A safety laser scanner stands on each front corner of a driverless truck's bumper, where pallets and boots will hit it. Design a guard that shields it from above and behind, 400 a year.

Datum is the scanner's vertical axis, with the view forward. The scanner has an 80 x 80 mm foot and is 96 high. It sees 270 degrees; only the 90 degrees behind it are blind, and the guard must stay inside them at the height of the window, 52 to 86 above the foot. It has two M5 threads in its foot, 26 either side of the axis, and a 12 mm plug in the middle below. The bumper deck is 3 mm sheet with matching holes.

For setting up, an aiming tool is screwed on over the scanner with two M6 screws, 34 either side and 14 forward.

Only a back wall can join roof to foot, since anything at the sides or in front would blind the scanner. So the guard is a C, laser-cut from 4 mm S235 and bent twice, 115 high and 98 deep.

The back's inner face is 45 mm behind the axis, where the blind sector is 90 mm wide. The back is 80 wide and stays inside it; the roof's full width of 104 would not. Roof and floor widen only in front of the bends, and their front corners are rounded at 40 mm.

Inside, 107 mm of height leaves 11 over the scanner. The floor lies between scanner and deck, with two 5.5 mm holes and a 16 mm one for the plug, so the scanner's own screws clamp the guard as well. Two M6 threads in the roof take the aiming tool, and short screws close them afterwards.

The part in OpenSCAD (millimetres):

```openscad
// Scanner guard. Origin under the scanner, which looks to +y; the narrow back lies within its blind 90 degrees.

$fn = 96;

eps = 0.01;
SIDES = [-1, 1];
PASS = 5.5;
SCANNER_BOLT = 26;
GUARD_W = 104;
GUARD_BACK_W = 80;
GUARD_H = 115;
GUARD_T = 4;
GUARD_REACH = 49;
GUARD_SCREWS = [for (s = SIDES) [s * 34, 14]];
CORNER_R = 40;

half = GUARD_W / 2;
r = GUARD_REACH;

function mirrored(side) =
    concat(side, [for (i = [len(side) - 1 : -1 : 0]) [-side[i][0], side[i][1]]]);

module holes(spots, d, depth) {
    for (p = spots)
        translate([p[0], p[1], -eps])
            cylinder(d = d, h = depth + 2 * eps);
}

// A side view, rounded at the back and square at the front.
module profile(inset, radius, front) {
    hull() {
        for (z = [inset + radius, GUARD_H - inset - radius])
            translate([-r + inset + radius, z])
                circle(radius);
        translate([0, inset])
            square([front, GUARD_H - 2 * inset]);
    }
}

// The section of bent sheet, with an inner radius of GUARD_T.
module folded() {
    difference() {
        profile(0, 2 * GUARD_T, r + eps);
        profile(GUARD_T, GUARD_T, r + 1);
    }
}

module plan() {
    polygon(mirrored(concat(
        [
            [GUARD_BACK_W / 2, -r - eps],
            [GUARD_BACK_W / 2, 10 - r],
            [half, 22 - r]
        ],
        [for (i = [0 : 48])
            [half - CORNER_R, r - CORNER_R]
                + CORNER_R * [cos(i * 90 / 48), sin(i * 90 / 48)]]
    )));
}

difference() {
    intersection() {
        rotate([90, 0, 90])
            linear_extrude(GUARD_W + 2 * eps, center = true)
                folded();
        translate([0, 0, -eps])
            linear_extrude(GUARD_H + 2 * eps)
                plan();
    }
    holes([for (s = SIDES) [s * SCANNER_BOLT, 0]], PASS, GUARD_T);
    holes([[0, 0]], 16, GUARD_T);
    translate([0, 0, GUARD_H - GUARD_T])
        holes(GUARD_SCREWS, 6, GUARD_T);  // for the scanner's aiming tool; screws close them
}
```
